At the drive end of a servo motor, this piece carries the front bearing and shaft seal and bolts the motor to its machine. From the middle of the mounting face, with z to the rear, the machine has a 40 mm pilot bore 2.5 mm deep or more and M5 threads on a 63 mm circle at 45°; a 28 × 8 mm bearing starts at z 7, a 28 × 5 mm seal at z 0.8, and the 55 mm square stator housing at z 9, with a 49 mm bore, M2.5 threads at (±23.7, ±13.6) and a 2 mm dowel at (25.4, 9.3), while the winding begins at z 16.6. The bearing brings 243 N radially and up to 140 N axially, the motor 2.8 N m, hosing must not get past the housing joint, and 5,000 are made a year.

At 5,000 a year a die pays, so this is an A380 casting, turned on both sides and drilled. The pilot and the bearing seat have to run true to each other, and so does the 48.97 mm rear spigot, which has a groove for an O-ring.

The bearing seat is 28.02 mm, a slip fit for bonding the outer ring. A 24 mm shoulder at z 15 takes rearward thrust, and a 29.4 mm circlip groove ahead of the ring takes the forward 140 N. The seal goes into the same bore and stops on the circlip.

Solid metal between boss and rim would be thick and porous, so a ring pocket runs in to 3.5 mm from the mounting face and leaves a 3 mm wall round the bearing. The boss ends at z 16.2, 0.4 mm short of the winding. The M2.5 heads sink into 3 mm counterbores, below the face that meets the machine.

The part in build123d (millimetres):

```python
"""Flange. Drive-end shield. Origin: the middle of the mounting face."""

import math
from build123d import *

SIDE, CORNER_R = 55, 4
FLANGE_L = 9
DRAFT, CORE_DRAFT, CAST_R = 1, 2, 1  # outside, on cores, inside corners
LEAD_IN = 0.4
SPIGOT_PLAY = 0.03  # on the diameter
CLEARANCE = {2.5: 2.9, 3: 3.4}
DRILL_POINT = 140
DOWEL_HOLE = 2.1
DOWEL_DEPTH = 5
GROOVE_W = 1.3
GROOVE_DEPTH = 0.8
GROOVE_AT = 1.1
PILOT_D, PILOT_H = 40, 2.5
BOLT_CIRCLE, BOLT_HOLE = 63, 5.8
BOLT_XY = BOLT_CIRCLE / 2 * math.cos(math.radians(45))
FRONT_SPIGOT_L, FLANGE_BOSS_R, FLANGE_BOSS_END, FLANGE_WEB, FLANGE_POCKET_R = 4, 17, 16.2, 3.5, 22
FLANGE_SCREW_XY = (23.7, 13.6)
FLANGE_CBORE_D = 5.5
FLANGE_CBORE_H = 3
FRONT_DOWEL_XY, FLANGE_CORE_XY, FLANGE_CORE_D = (25.4, 9.3), (13.6, 24.2), 3.8
FRONT_BEARING, FRONT_BEARING_AT = (12, 28, 8, 17.1), 7  # 6001
FRONT_SHOULDER_D = 24
BORE_GROOVE_D = 29.4
BORE_GROOVE_W = 1.3
FRONT_SEAT_PLAY = 0.02
FRONT_BORE_D = 49


def four(x, y):
    return [(x, y), (-x, y), (-x, -y), (x, -y)]


def slope(angle):
    return math.tan(math.radians(angle))


def outline(points, plane=Plane.XY):
    """A closed outline; a third number rounds that corner."""
    with BuildSketch() as s:
        with BuildLine():
            Polyline(*[p[:2] for p in points], close=True)
        make_face()
        for p in points:
            if len(p) > 2:
                fillet(s.vertices().sort_by_distance(p[:2])[0], p[2])
    face = s.sketch.face()
    return plane * (face if face.normal_at().Z > 0 else -face)


def section(points):
    """The half section (r, z) of a round piece."""
    return outline(points, Plane.XZ)


def drilled(d, depth):
    """A blind hole from z = 0 down, ending in the drill's point."""
    with BuildPart(mode=Mode.PRIVATE) as p:
        revolve(section([(0, 0), (d / 2, 0), (d / 2, -depth), (0, -depth - d / 2 / slope(DRILL_POINT / 2))]), Axis.Z)
    return p.part


def spigot(bore, face, length):
    """(r, z) along a spigot with its O-ring groove, from the joint face to the tip; length is signed."""
    r, way = (bore - SPIGOT_PLAY) / 2, math.copysign(1, length)
    root, a, b, tip = bore / 2 - GROOVE_DEPTH, face + way * GROOVE_AT, face + way * (GROOVE_AT + GROOVE_W), face + length
    return [(r, face), (r, a), (root, a), (root, b), (r, b), (r, tip - way * LEAD_IN), (r - LEAD_IN, tip)]


def facing_front(x, y, z):
    return Location((x, y, z), (180, 0, 0))


FLANGE_POCKET = [(FLANGE_POCKET_R, FLANGE_L + FRONT_SPIGOT_L), (FLANGE_POCKET_R - 0.5, FLANGE_WEB, CAST_R),
                 (FLANGE_BOSS_R + 0.5, FLANGE_WEB, CAST_R), (FLANGE_BOSS_R, FLANGE_BOSS_END)]


def flange_bore():
    """(r, z) through the flange from the pilot's face: seal and bearing seat, then the shoulder."""
    r, seat = (FRONT_BEARING[1] + FRONT_SEAT_PLAY) / 2, FRONT_BEARING_AT + FRONT_BEARING[2]
    return [(r + LEAD_IN, -PILOT_H), (r, -PILOT_H + LEAD_IN), (r, seat), (FRONT_SHOULDER_D / 2, seat), (FRONT_SHOULDER_D / 2, FLANGE_BOSS_END)]


with BuildPart() as p:
    with BuildSketch(Plane.XY.offset(FLANGE_L)):
        RectangleRounded(SIDE, SIDE, CORNER_R)
        Circle(FLANGE_POCKET_R + 1, mode=Mode.SUBTRACT)
    extrude(amount=-FLANGE_L, taper=DRAFT)
    pilot = [(PILOT_D / 2, 0), (PILOT_D / 2, -PILOT_H + LEAD_IN), (PILOT_D / 2 - LEAD_IN, -PILOT_H)]
    rim = spigot(FRONT_BORE_D, FLANGE_L, FRONT_SPIGOT_L)
    revolve(section([*pilot, *flange_bore(), *FLANGE_POCKET[::-1], *rim[::-1], (rim[0][0], 0)]), Axis.Z)
    with Locations((0, 0, FRONT_BEARING_AT - BORE_GROOVE_W / 2)):
        Cylinder(BORE_GROOVE_D / 2, BORE_GROOVE_W, mode=Mode.SUBTRACT)
    with Locations(*four(BOLT_XY, BOLT_XY)):
        Hole(BOLT_HOLE / 2)
    with Locations(*[facing_front(x, y, 0) for x, y in four(*FLANGE_SCREW_XY)]):
        CounterBoreHole(CLEARANCE[2.5] / 2, FLANGE_CBORE_D / 2, FLANGE_CBORE_H)
    with BuildSketch(Plane.XY.offset(FLANGE_L)):
        with Locations(*four(*FLANGE_CORE_XY)):
            Circle(FLANGE_CORE_D / 2)
    extrude(amount=FLANGE_WEB - FLANGE_L, taper=2 * CORE_DRAFT, mode=Mode.SUBTRACT)
    with Locations((*FRONT_DOWEL_XY, FLANGE_L)):
        add(drilled(DOWEL_HOLE, DOWEL_DEPTH), mode=Mode.SUBTRACT)

result = p.part
```
